The thumb of a poseable hand stands on a short arm that swings in front of the palm. Design that arm, 100 a year, for indoor use in satin silver.

Datum: the swivel axis is Z, with the wrist at Z 0; X points along the arm. The palm's slot spans Z 10.3 to 21.2 with a 6 mm pin. A 60 N pad bears at 6 mm radius. Stop walls 5.5 mm off the axis allow 70 degrees inward and 4 outward. Above Z 10.3 the palm's corner is round, 8.7 mm in radius. The palm's face lies about 6.6 mm in front of the axis and its side 8.75 mm outward; X points 42 degrees outward from the face's normal.

The thumb's hinge lies at X 21, Z 22, level and square to X. Its tongue is 5.5 mm thick, with a 6.8 mm eye radius, an 8.8 mm tail and an 8.5 mm pin. Its heel, a 5.4 mm flat turned 10 degrees toward the stop, ends flexion. The straight thumb rises 20 degrees from X and flexes 60 degrees upward. House its brake: a pad 3.6 x 3.2 mm and a spring 3.5 x 7 mm, 37 N.

The thumb's tip, 95 mm from its hinge, takes 0.5 N by friction (0.3) and 15 N against stops.

Two axes at right angles, 21 mm apart, leave little room between them, so eye, neck and fork form one piece. I print it in PA12 powder, then ream both bores, drill the brake's hole and paint it. At only 0.02 mm under size all three would leave nothing to cut, so the program draws them 0.4 mm under: the bores at 5.6 and 8.1 mm, the brake's hole at 3.3 mm. The reamers bring the bores to 6 and 8.5 mm H7, and the drill brings the hole to 3.7 mm.

The swivel's eye is 10.5 mm high, 0.2 mm short of the slot at each face. With its 6 mm radius it holds 60 x 0.3 x (6 + 3) = 162 N mm, against 0.5 x 110 = 55 plus the thumb's weight.

The neck is 11 mm wide, so it meets the two stop walls flat, and 8.5 mm high. A 15 N push against the thumb's hinge stop bends it most, at about 15 x 110/(11 x 8.5²/6), roughly 12 MPa if solid. The spring's hole, which runs through it slightly above mid-height, raises that to about 1650 x 4.37/542 = 13 MPa.

Beyond the neck a bar 14.5 mm high narrows from 13 to 11 mm toward the thumb. Its shoulders are cut to 9.2 mm radius, 0.5 mm clear of the palm's corner. The inner one is also cut flat, 7.1 mm from the axis, to clear the palm's face by about 0.5 mm when swung in.

The fork has cheeks of 9 mm radius, 17 mm wide overall. A 10 mm wide wall backs the ledge that stops flexion. The spring's hole runs back through the bar and neck into the eye, in line with the straight thumb. Its point ends only 1 mm from the swivel's bore, so the drill needs a depth stop.

CAD program (CadQuery, mm):

```python
"""Thumb bracket. A short bar from the swivel's eye to the thumb's first fork.

Z is the swivel axis, with the wrist at 0. The program's x runs across the palm toward the little finger;
the arm, which is the brief's X, points 132 degrees from it. The "block" is the palm's root, which holds the swivel.
"""

import math
import cadquery as cq

BRAKE_OUTER, BRAKE_FITTED, BRAKE_PAD, BRAKE_HOLE = 3.5, 7, 3.2, 3.7
SHELF_WALL = 1  # over the hole's crown, where the tail lands; the solid on each side carries it
CMC_RADIUS, CMC_WIDTH, CMC_EDGE = 9, 17, 2.2
CMC_TONGUE, CMC_EYE, CMC_TAIL, CMC_PIN = 5.5, 6.8, 8.8, 8.5
CMC_OPENING = 70
GAP = 0.5  # between a shoulder and its cheek, and between a tail's end and the floor of its slot
SIDE_GAP = 0.2  # between a tongue and each cheek
EYE_GAP = 0.4  # round the eye
LEAD = 0.5  # lead-in chamfer of the bores as printed; the reamer leaves 0.3 of it
FORK_LEAD, FORK_LEAD_ARC = 0.5, 45  # on a fork's inner rims, so many degrees each way; it eases the tongue in
UNDERSIZE = 0.4  # of bores and holes as drawn and printed; drill and reamer bring them to size
GROOVE, GROOVE_DEPTH = 0.5, 0.8  # the ring that is left open round each end of a pin
DRILL_POINT = 118
THUMB_HEADING = 42  # from the palm's normal
THUMB_HEIGHT, THUMB_LEAN, THUMB_CARRIER = 22, -70, 21
BRACKET_LENGTH, BRACKET_RISE = 20, 10
BRACKET_WIDTHS = (11, 15)  # at the knuckle, at the block
BRACKET_SHIFTS = (0, 1.5)  # of those sections, toward the back
BRACKET_LIP = 0.3  # its shoulder overlaps the block's side so far behind the swivel, and ends blunt
BRACKET_HEIGHT, BRACKET_DROP, BRACKET_EDGE = 14.5, 1, 1.5
BRACKET_BLEND = 1  # where the bar runs into its cheeks
BRACKET_WALL_WIDTH, BRACKET_WALL_HEIGHT = 10, 8.2  # behind the first ledge
BRACKET_SWING = 7.1  # from the swivel to the shoulder that faces the palm when swung in
SWIVEL_HEADING = 90 + THUMB_HEADING  # the way that the bracket points, from x
SWIVEL_IN = 70
SWIVEL_LOW = 10.5
SWIVEL_HIGH = 21
SWIVEL_EYE, SWIVEL_CORNER = 6, 8.7  # radius of the eye, and of the block's corner that the bracket swings round
NECK_LENGTH, NECK_WIDTH, NECK_LOW = 12, 11, 12.5  # from the eye into the bracket
PIVOT_PIN = 6  # of swivel and fold
SIDE = cq.Plane((0, 0, 0), (0, 0, 1), (-1, 0, 0))  # a bone from the side: along it, and toward the palm
FAR = 40  # beyond any knuckle


def polar(radius, angle):
    a = math.radians(angle)
    return cq.Vector(radius * math.cos(a), radius * math.sin(a), 0)


def turn_x(angle):
    return cq.Location((0, 0, 0), (1, 0, 0), angle)


def point_length(diameter):
    return diameter / 2 / math.tan(math.radians(DRILL_POINT / 2))


def cheeks():
    barrel = cq.Workplane().cylinder(CMC_WIDTH, CMC_RADIUS).edges("%CIRCLE").fillet(CMC_EDGE)
    return barrel.rotate((0, 0, 0), (0, 1, 0), 90)


def ledge():
    """Where the face that stops flexion touches the eye, and the way that it runs from there."""
    return polar(CMC_EYE, 90 + CMC_OPENING), polar(1, CMC_OPENING)


def brake_depth():
    """From the pad's face to the drill's point, which the spring stands in."""
    return BRAKE_PAD + BRAKE_FITTED - point_length(BRAKE_HOLE - BRAKE_OUTER)


def drilled(diameter, depth):
    """A blind hole along z, with the drill's point."""
    r = (diameter - UNDERSIZE) / 2
    return (
        cq.Workplane("XZ")
        .polyline([(0, 0), (r, 0), (r, depth), (0, depth + point_length(2 * r))])
        .close()
        .revolve(360, (0, 0), (0, 1))
    )


def brake_hole():
    """From where the pad touches a tongue's eye, into the bone behind the fork."""
    hole = drilled(BRAKE_HOLE, brake_depth())
    return hole.translate((0, 0, CMC_EYE)).rotate((0, 0, 0), (1, 0, 0), 180)


def shelf(behind):
    """A point of the face that the tail lands on, so far behind the axis."""
    return -behind, -(BRAKE_HOLE / 2 + SHELF_WALL)


def bore(diameter, length, groove=0, groove_depth=0):
    """A reamed hole along x, with a lead-in at each end, which may lie at the floor of a counterbore."""
    r, floor, mouth = (diameter - UNDERSIZE) / 2, length / 2 - groove_depth, length / 2 + SIDE_GAP / 2
    counterbore = [(mouth, diameter / 2 + groove), (floor, diameter / 2 + groove)] if groove else [(mouth, r + LEAD)]
    half = [(mouth, 0), *counterbore, (floor, r + LEAD), (floor - LEAD, r)]
    other_half = [(-x, y) for x, y in reversed(half)]
    return cq.Workplane().polyline(half + other_half).close().revolve(360, (0, 0), (1, 0))


def rim_leads(radius, half_slot):
    """The chamfers at the mouth of a fork, on its two inner rims."""
    low, high = radius - 2 * FORK_LEAD, radius + 2 * FORK_LEAD
    wide = half_slot + 3 * FORK_LEAD
    narrow = wide - (high - low)
    return (
        cq.Workplane("XZ")
        .polyline([(-narrow, low), (narrow, low), (wide, high), (-wide, high)])
        .close()
        .revolve(2 * FORK_LEAD_ARC, (0, 0), (1, 0))
        .rotate((0, 0, 0), (1, 0, 0), -FORK_LEAD_ARC)
    )


def fork_room():
    """What a fork lacks: the slot, whose shelf alone stops the tail and whose ledge stops the heel, the brake's hole and the pin's bore."""
    (start, run), floor, cheek = ledge(), CMC_TAIL + GAP, CMC_TONGUE / 2 + SIDE_GAP
    end = start + run * FAR
    outline = [
        (-floor, -FAR),
        (FAR, -FAR),
        (FAR, FAR),
        (end.x, end.y),
        (start.x, start.y),
        shelf(0),
        shelf(floor),
    ]
    return (
        cq.Workplane(SIDE)
        .circle(CMC_EYE + EYE_GAP)
        .extrude(cheek, both=True)
        .union(cq.Workplane(SIDE).polyline(outline).close().extrude(cheek, both=True))
        .union(rim_leads(CMC_RADIUS, cheek))
        .union(brake_hole())
        .union(bore(CMC_PIN, CMC_WIDTH, GROOVE, GROOVE_DEPTH))
    )


def bar_section(width, shift, back):
    section = cq.Sketch().rect(width, BRACKET_HEIGHT).vertices().fillet(BRACKET_EDGE)
    return section.moved(cq.Location((shift, -BRACKET_DROP, -back)))


# The bracket is built about the swivel
knuckle = (
    cq.Location(polar(THUMB_CARRIER, SWIVEL_HEADING) + cq.Vector(0, 0, THUMB_HEIGHT))
    * cq.Location((0, 0, 0), (0, 0, 1), 180 + THUMB_HEADING)
    * turn_x(-THUMB_LEAN)
)
bar_plane = cq.Plane(knuckle * turn_x(90 - BRACKET_RISE + THUMB_LEAN))

sections = [bar_section(*s) for s in zip(BRACKET_WIDTHS, BRACKET_SHIFTS, (0, BRACKET_LENGTH))]
bar = cq.Workplane(bar_plane).placeSketch(*sections).loft()
boss = cheeks().val().moved(knuckle)


def where_they_meet(edge):
    middle = cq.Vertex.makeVertex(*edge.positionAt(0.5).toTuple())
    return all(body.distance(middle) < 0.01 for body in (bar.val(), boss))


part = bar.union(boss).edges().filter(where_they_meet).fillet(BRACKET_BLEND)

# A wall behind the ledge stands above the heel and fills the room up to the block's corner
part = part.union(
    cq.Workplane(bar_plane)
    .workplane(offset=-CMC_RADIUS)
    .box(BRACKET_WALL_WIDTH, BRACKET_WALL_HEIGHT, CMC_RADIUS, centered=(True, False, True))
)

# The shoulders clear the block's corner, its side as drawn, and its palm face when swung in.
corner = cq.Workplane().circle(SWIVEL_CORNER + GAP).extrude(FAR)
palm_face = (
    cq.Workplane()
    .transformed(rotate=(0, 0, SWIVEL_IN))
    .center(FAR / 2, BRACKET_SWING - FAR / 2)
    .rect(FAR, FAR)
    .extrude(FAR)
)
side = cq.Workplane().center(0, -BRACKET_LIP - FAR / 2).rect(FAR, FAR).extrude(FAR)
part = part.cut(corner.union(palm_face).union(side))

eye = (
    cq.Workplane(origin=(0, 0, SWIVEL_LOW))
    .circle(SWIVEL_EYE)
    .extrude(SWIVEL_HIGH - SWIVEL_LOW)
    .faces("<Z")
    .edges()
    .chamfer(FORK_LEAD)
)
neck = cq.Workplane(cq.Plane((0, 0, NECK_LOW), polar(1, SWIVEL_HEADING), (0, 0, 1))).box(
    NECK_LENGTH, NECK_WIDTH, SWIVEL_HIGH - NECK_LOW, centered=(False, True, False)
)
swivel_bore = (
    bore(PIVOT_PIN, SWIVEL_HIGH - SWIVEL_LOW)
    .rotate((0, 0, 0), (0, 1, 0), 90)
    .translate((0, 0, (SWIVEL_LOW + SWIVEL_HIGH) / 2))
)
part = part.union(eye).union(neck).cut(swivel_bore)
part = part.cut(fork_room().val().moved(knuckle))

result = part
```
